The large top hatch of an unmanned aircraft has no screw along its front edge; the nearest are 172 mm further aft, on its sides. Something must bridge the fuselage there and hold that edge flush with the skin ahead.

Measured aft from the nose, the fixed skin ends at 348 mm and the hatch begins 0.8 mm later. Both are 2 mm thick. At that station the outside is a doubly curved arch, with its roof 647 mm above the ground and a half width of 137 mm at a height of 432 mm. The hatch's lower edge is at 556 mm. Batteries and leads are lifted past it, hands lean on it, and 30 are needed a year.

The job is a curved ledge that matches the skin's inside while the section still grows aft. Bending a strip to that double curve would need a form, so I print it in nylon powder and dye it.

The hoop follows the fuselage 2.1 mm inside its outer face, which leaves 0.1 mm for glue under the fixed skin. It is 4.9 mm thick, to take a hand leaning on it. It is 24 mm wide, from 336 to 360 mm: 12 mm is glue land ahead of the opening, and 11.2 mm lies under the hatch.

Its legs reach down to 536 mm, 20 mm below the hatch's lower edge, so they back the corners of the opening as well.

A plain ledge would only keep the hatch's edge from sinking. Nothing would hold it down over the 172 mm ahead of the first screws, so suction in flight could lift it, and wind under the hatch could tear it off into the propeller behind. So the hoop takes four M3 heat-set inserts, 4 mm long, at 355 mm from the nose: two in the roof, 60 mm either side of the middle, and one in each leg at a height of 575 mm, just below where the side curves into the roof. Their 4 mm holes run square to the skin, so that countersunk heads lie flush, and at least 1.9 mm of nylon is left behind them.

I ask the hatch's designer for four 3.2 mm holes in line with these, countersunk at 90° to 6.8 mm, for M3 x 6 screws. Through the 2 mm hatch and the 0.1 mm gap, these reach 3.9 mm into the inserts.

The part in FreeCAD (millimetres):

```python
"""Hatch sill. The hoop under the hatch's front edge."""

import math

import FreeCAD as App
import Part
from FreeCAD import Vector

BOND = 0.1
HULL_HALF, HULL_TOP, SEAM = 143, 674, 432
WALL = 2
DRAFT = 1.5
LEAN = math.tan(math.radians(DRAFT))
NOSE, NOSE_PLAN, NOSE_FULL = 700, 490, 2.5  # lengths over which top and sides fair in, and how full the top is
TOP_R = 35
HATCH_X = (348, 1040)
HATCH_Z = 556
SILL = 2.5
INSERT_D, INSERT_X, INSERT_Y, INSERT_Z = 4, 355, 60, 575  # holes for the M3 heat-set inserts: diameter, x, y of the two in the roof, z of the two in the legs
FAR = 2000


def box(x0, x1, y0, y1, z0, z1):
    return Part.makeBox(x1 - x0, y1 - y0, z1 - z0, Vector(x0, y0, z0))


def rod(d, start, way, length):
    return Part.makeCylinder(d / 2, length, Vector(*start), Vector(*way))


def line(start, end):
    return Part.LineSegment(start, end).toShape()


def bezier(poles):
    curve = Part.BezierCurve()
    curve.setPoles(poles)
    return curve.toShape()


def fair(x, length, fullness=2):
    return (1 - (1 - min(x / length, 1)) ** 2) ** (1 / fullness)


def half_outline(x, half, mid, high, ry, rz):
    """Side, corner, roof, corner and side of a section above mid."""
    pull = 0.45
    poles = [(half - LEAN * z, z) for z in (0, high - rz, high - pull * rz)] + [(half - LEAN * high - f * ry, high) for f in (pull, 1)]
    p = [Vector(x, y, mid + z) for y, z in poles] + [Vector(x, -y, mid + z) for y, z in reversed(poles)]
    return [line(p[0], p[1]), bezier(p[1:5]), line(p[4], p[5]), bezier(p[5:9]), line(p[8], p[9])]


def hull_edges(x, inset):
    """The upper half of a section of the fuselage, inset from its outside: an oval at the nose, a round-cornered box further aft."""
    x_in, full, radius, widest = x - inset, HULL_TOP - SEAM - inset, TOP_R - inset, HULL_HALF - inset
    half, high, boxy = widest * fair(x_in, NOSE_PLAN - inset), full * fair(x_in, NOSE - inset, NOSE_FULL), fair(x_in, NOSE - inset, 1)
    return half_outline(x, half, SEAM, high, half * (0.85 + (radius / widest - 0.85) * boxy), high * (0.85 + (radius / full - 0.85) * boxy))


def hull(inset):
    """The solid nose of the fuselage above the seam."""
    stations = [inset + max((NOSE - inset) * (1 - math.cos(math.pi * k / 30)) / 2, 0.02) for k in range(31)]
    sections = []
    for x in stations:
        edges = hull_edges(x, inset)
        seam = line(edges[-1].Vertexes[-1].Point, edges[0].Vertexes[0].Point)
        sections.append(Part.Wire(edges + [seam]))
    return Part.makeLoft(sections, True, False, False, 8)


def insert_holes():
    """From the hatch's outside inward, square to it, so that its countersunk screws lie flush."""
    sections = [hull_edges(INSERT_X + step, 0) for step in (-1, 0, 1)]
    (y0, z0), (y, z), (y1, z1) = [(edges[0].Vertexes[0].Y, edges[2].Vertexes[0].Z) for edges in sections]  # half width at the seam, and roof
    holes = []
    for s in (1, -1):
        holes.append(rod(INSERT_D, (INSERT_X, s * INSERT_Y, z), (z1 - z0, 0, -2), 10))
        holes.append(rod(INSERT_D, (INSERT_X, s * (y - LEAN * (INSERT_Z - SEAM)), INSERT_Z), (y1 - y0, -2 * s, -2 * LEAN), 10))
    return holes


part = hull(WALL + BOND).common(box(HATCH_X[0] - 12, HATCH_X[0] + 12, -FAR, FAR, HATCH_Z - 20, FAR))
part = part.cut(hull(WALL + 2 * SILL))
for hole in insert_holes():
    part = part.cut(hole)

result = part
Part.show(result)
```
